Two dummy air tanks sit side by side on the curved door of a toy robot's backpack. They need a strap across them to look held on. The tanks are already fixed, so the strap holds only itself.

The door is a drum of 145 mm radius about a horizontal axis, 1.6 mm thick, with a battery bay behind it. The tanks are 12.6 mm across and 35 mm long and follow the door's curve. Their axes are 20 mm apart and lie 1.4 mm under the door's surface. Midway between them, 2.75 mm above the tanks' mid-length, the door has a 2.5 mm hole. Nothing may reach through it into the bay.

Expect picking fingers and drops. 60,000 a year.

The strap has to look tight, so its inside copies the tanks with a gap of 0.05 mm, and it wraps each one down to the door. It is about 1 mm thick over the tanks and 9.5 mm wide. Between them it drops into the gap as a bridge of 1.25 mm, close to the door.

That bridge carries a single 2.4 mm peg for the door's hole. The peg goes 1.3 mm in and ends 0.3 mm short of the inner face, so nothing touches the battery. One peg is enough, because the two tanks keep the strap from turning. Cement holds it.

It is moulded in ABS, which bonds to the door. Nothing undercuts the front-to-back draw, so a plain two-part mould forms it, parted along the middle of the strap's edge.

CAD program (CadQuery, mm):

```python
"""Tank strap, drawn in its place on the robot: x forward, y to its left, z up, with the origin near the floor. The door's hole for the peg is at y = 0, z = 219.25."""

import math
import cadquery as cq

PEG = 2.4
PACK_R, PACK_CROWN = 145, (-58.5, 229)  # radius and summit of the curved back
DOOR_THICK = 1.6
TANK_Y, TANK_Z, TANK_HALF = 10, (199, 234), 6.3
STRAP_Z = (214.5, 224)


def pack_drum(t):
    """The curved back alone, t under its skin."""
    return (
        cq.Workplane("XZ", origin=(PACK_CROWN[0] + PACK_R, 0, PACK_CROWN[1]))
        .circle(PACK_R - t)
        .extrude(45, both=True)
    )


def back_x(z):
    """Where the curved back of the pack is at height z."""
    return PACK_CROWN[0] + PACK_R - math.sqrt(PACK_R ** 2 - (z - PACK_CROWN[1]) ** 2)


def strap_skin(t):
    """Two upright cylinders that lie along the curved door."""
    middle = sum(TANK_Z) / 2
    lean = math.degrees(math.asin((PACK_CROWN[1] - middle) / PACK_R))
    return (
        cq.Workplane("XY")
        .pushPoints([(0, TANK_Y), (0, -TANK_Y)])
        .cylinder(TANK_Z[1] - TANK_Z[0] - 2 * t, TANK_HALF - t)
        .rotate((0, 0, 0), (0, 1, 0), -lean)
        .translate((back_x(middle) + 1.4, 0, middle))
    )


middle = sum(STRAP_Z) / 2

web = pack_drum(-1.3).intersect(
    cq.Workplane("XY", origin=(-60, 0, sum(TANK_Z) / 2)).box(20, 10, TANK_Z[1] - TANK_Z[0])
)
band = cq.Workplane("XY", origin=(-60, 0, middle)).box(20, 60, STRAP_Z[1] - STRAP_Z[0])
peg = (
    cq.Workplane("YZ", origin=(back_x(middle) - 0.7, 0, middle))
    .circle(PEG / 2)
    .extrude(DOOR_THICK - 0.3 + 0.7)
)

result = (
    strap_skin(-1.1)
    .union(web)
    .cut(strap_skin(-0.05))
    .cut(pack_drum(-0.05))
    .intersect(band)
    .union(peg)
)
```
